- Holds two parallel sheets 33 mm apart, at six places in a robot's lamp tower.
- Four posts stand between a tray and its lid, both 2 mm sheet. Someone may pull the lid sideways with 65 N in all.
- Two posts hold a carrier of about 1.6 kg, 2 mm sheet, off the column's 1.5 mm wall.
- At every end an M6 thread comes through the sheet and reaches 10 to 10.5 mm into the post.
- Wires pass close by, so edges mustn't cut them.
- Needed: 120 a year.

One post serves both jobs, because the gap and the thread are the same. It is round 6061-T6 bar, cut and faced to 33 mm.

Each end is tapped M6 for 12 mm, which takes the longest screw with 1.5 mm to spare. That leaves 9 mm between the two threads. The tapping drill goes right through, so neither tap meets a blind bottom full of chips.

At 14 mm across, the post has 4 mm of wall round the thread and a broad seat on the thin sheet. Loads are small: with 65 N shared by four posts, each bends with 16 × 33 = 530 N·mm, about 2 MPa. The diameter is thus set by thread and seat.

Both ends are alike, so it can't go in the wrong way round. The rims have 0.5 mm chamfers to spare the wires.

The part in CadQuery (millimetres):

```python
"""Spacer post."""

import cadquery as cq

SHEET = 2  # thickness of tray, lid and carrier
EDGE = 0.5  # lead-in chamfer of turned pieces
TRAY_H = 35
SPACER_L = TRAY_H - SHEET
POST_D = 14
POST_TAP = 12
TAP_DRILL = {3: 2.5, 4: 3.3, 5: 4.2, 6: 5, 8: 6.8}

post = (
    cq.Workplane("XY")
    .circle(POST_D / 2)
    .extrude(SPACER_L)
    .edges("%CIRCLE")
    .chamfer(EDGE)
    .faces(">Z")
    .workplane()
    .hole(6, POST_TAP)  # M6
    .faces("<Z")
    .workplane()
    .hole(6, POST_TAP)
    .faces(">Z")
    .workplane()
    .hole(TAP_DRILL[6])
)

result = post
```
